To tell a controller when a powered door is fully open or shut, a magnet must turn with the door's 8 mm hinge pin, past two Hall switches. The magnet is 4 mm in diameter and 8 mm long, and has to stand parallel to the pin, 9.5 mm from its axis. Near its lower end the pin has a flat, 0.6 mm deep and 6 mm long; the magnet's place is 58 degrees round from it, clockwise on left doors and the other way on right ones. Between the hinge bracket and the switches' circuit board there are 11 mm along the pin, and the nearest spacer is 21 mm from the axis. The door turns 100 degrees, slowly. Four doors on each of 1,000 robots make 4,000 a year.

The holder must not bend the magnet's field, and it carries no load worth counting. Aluminium 6061-T6 is non-magnetic and quick to turn, so the part is a plain ring, turned with its bore.

It is 8 mm high, as long as the magnet, which leaves 3 mm of the 11 for gaps on both sides. The diameter of 28 mm leaves 2.4 mm of metal outside the magnet's hole and stays 7 mm clear of the spacer.

The magnet is glued into a 4.1 mm hole that goes right through. With both faces alike, the ring is turned over for right-hand doors, and the magnet comes to the opposite side of the flat. This is done before the magnet is glued in, with the same pole toward the circuit board on both hands: a finished left-hand ring, turned over, would show the switches the other pole, to which many Hall switches are blind.

An M4 set screw, halfway up, bears on the pin's flat. That fixes the angle between magnet and door without any setting at assembly.

The part in CadQuery (millimetres):

```python
"""Magnet collar."""

import math

import cadquery as cq

PIN_D = 8
DRIVE_TURN = -8
MAGNET_R = 9.5
MAGNET_ANGLE = 40
COLLAR = (28, 8)


def magnet_at():
    angle = math.radians(MAGNET_ANGLE + DRIVE_TURN)
    return MAGNET_R * math.cos(angle), MAGNET_R * math.sin(angle)


d, height = COLLAR
collar = (
    cq.Workplane("XY")
    .cylinder(height, d / 2)
    .faces(">Z")
    .workplane(origin=(0, 0, 0))
    .hole(PIN_D)
    .edges("%CIRCLE")
    .chamfer(0.3)
    .faces(">Z")
    .workplane(origin=(0, 0, 0))
    .pushPoints([magnet_at()])
    .hole(4.1)
)
side_hole = (
    cq.Workplane("XZ", origin=(0, d / 2, 0))
    .circle(4 / 2)
    .extrude(d / 2 - 1, both=True)
)

result = collar.cut(side_hole)
```
